The front opening of a control cabinet is 380 mm wide and 699 mm high and needs a door, opened by hand and closed against dust. Positions are from the opening's centre line and lower edge. The door turns on two 6 mm pins, 177 mm to the left and 11 mm behind the front, and shuts against a stop 22 mm behind the front, which is 60 mm high and stands at the right edge only, with its middle 378 mm up. It carries a 140 mm filter fan at a height of 132 mm, with four M4 fixings on a 124.5 mm square and a 132 mm throat; a latch body of 22 x 86 mm, 131 mm to the right and 348 mm up, with M4 screws 100 mm apart; and a mains isolator at 545 mm, with a 10 mm shaft and M4 screws 48 mm apart, one above the other. It must be earthed. 120 a year.

A flat sheet of this height would flex at the latch, so the door is a shallow tray: 1.5 mm DC01, laser-cut, with all four edges folded back. The folds are 22 mm deep and reach the stop, and the upper and lower ones carry the 6.3 mm pivot holes. These are drilled after bending and welding, so that they line up.

At 376 x 695 mm it has a 2 mm gap all round. The stop covers only 60 mm of that gap, and the rest, about 4,200 mm², would let dust in, as would open corners between the folds. So the folds meet in mitred corners, which are welded shut and ground flush, and soft foam strip bridges the gap. On the door it is 3 mm thick and 5 mm wide, and is stuck on after coating, along the rear edges of the upper and lower folds and forward along their ends to the front bend. The cabinet's designer is asked for strip 3 mm thick and 10 mm wide behind the opening's side edges, over its whole height, stuck on 7 mm so that it stands 3 mm into the opening and presses on the door's side folds. The strips must touch in all four corners, or dust passes between them.

The fan breathes through 91 holes of 7 mm instead of one large opening. They keep fingers out and leave 3,500 mm² open. They stand in five rings 11.5 mm apart round a centre hole, within a 122 mm circle, so all of them lie over the fan's throat.

The latch sits in a 22.5 x 86.5 mm cut-out and the isolator's shaft in a 12 mm hole. Fan and earth lead go on studs that are pressed in from the front and point inwards. Hands touch the rims and openings, so those edges are broken before powder coating.

CAD program (FreeCAD, mm):

```python
"""Door."""

import math
import FreeCAD as App
import Part
from FreeCAD import Vector

PANEL_T = 1.5
DOOR_W = 376
DOOR_Z = 200
DOOR_H = 695
DOOR_DEPTH = 22
PIVOT = (-177, 11)
ISOLATOR_Z, ISOLATOR_SCREWS = 743, 48
LATCH_X = 131
LATCH_Z = 546
LATCH_SCREWS = 100
VENT_Z, VENT_PITCH, VENT_RINGS, VENT_HOLE = 330, 11.5, 5, 7
FAN_STUDS = 124.5
EARTH_STUD = 5
CLEAR = {3: 3.4, 4: 4.5, 5: 5.5, 6: 6.6, 8: 9, 10: 11, 12: 13.5, 16: 17.5}
DOOR_EARTH = (-140, 560)


def block(inset, bottom, radius):
    """The door's outline as a solid block, inset at its sides and its front, with the front edges rounded."""
    box = Part.makeBox(DOOR_W - 2 * inset, DOOR_H - 2 * inset, -inset - bottom,
                       Vector(-DOOR_W / 2 + inset, DOOR_Z + inset, bottom))
    front = [e for e in box.Edges if abs(e.CenterOfMass.z + inset) < 0.001]
    return box.makeFillet(radius, front)


def make_door():
    """Its outer face is z = 0. The opening's centre line is x = 0, and its lower edge is at y = 198."""
    radius = 2 * PANEL_T
    # the corners are welded shut and ground flush
    door = block(0, -DOOR_DEPTH, radius).cut(block(PANEL_T, -DOOR_DEPTH - 1, radius - PANEL_T))

    circles = []  # x, y, radius
    for k in range(VENT_RINGS + 1):
        count = max(6 * k, 1)
        for i in range(count):
            angle = 2 * math.pi * i / count
            circles.append((k * VENT_PITCH * math.cos(angle),
                            VENT_Z + k * VENT_PITCH * math.sin(angle), VENT_HOLE / 2))
    for x in (-FAN_STUDS / 2, FAN_STUDS / 2):
        for y in (-FAN_STUDS / 2, FAN_STUDS / 2):
            circles.append((x, VENT_Z + y, 2))
    circles.append((0, ISOLATOR_Z, 6))
    for side in (-1, 1):
        circles.append((0, ISOLATOR_Z + side * ISOLATOR_SCREWS / 2, CLEAR[4] / 2))
        circles.append((LATCH_X, LATCH_Z + side * LATCH_SCREWS / 2, CLEAR[4] / 2))
    circles.append((*DOOR_EARTH, EARTH_STUD / 2))

    low, depth = -PANEL_T - 1, PANEL_T + 2
    cutters = [Part.makeCylinder(r, depth, Vector(x, y, low)) for x, y, r in circles]

    latch = Part.makeBox(22.5, 86.5, depth, Vector(LATCH_X - 22.5 / 2, LATCH_Z - 86.5 / 2, low))
    cutters.append(latch.makeFillet(2, [e for e in latch.Edges if e.BoundBox.ZLength > 1]))

    cutters.append(Part.makeCylinder(6.3 / 2, DOOR_H + 2, Vector(PIVOT[0], DOOR_Z - 1, -PIVOT[1]), Vector(0, 1, 0)))
    return door.cut(cutters)


result = make_door()
Part.show(result)
```
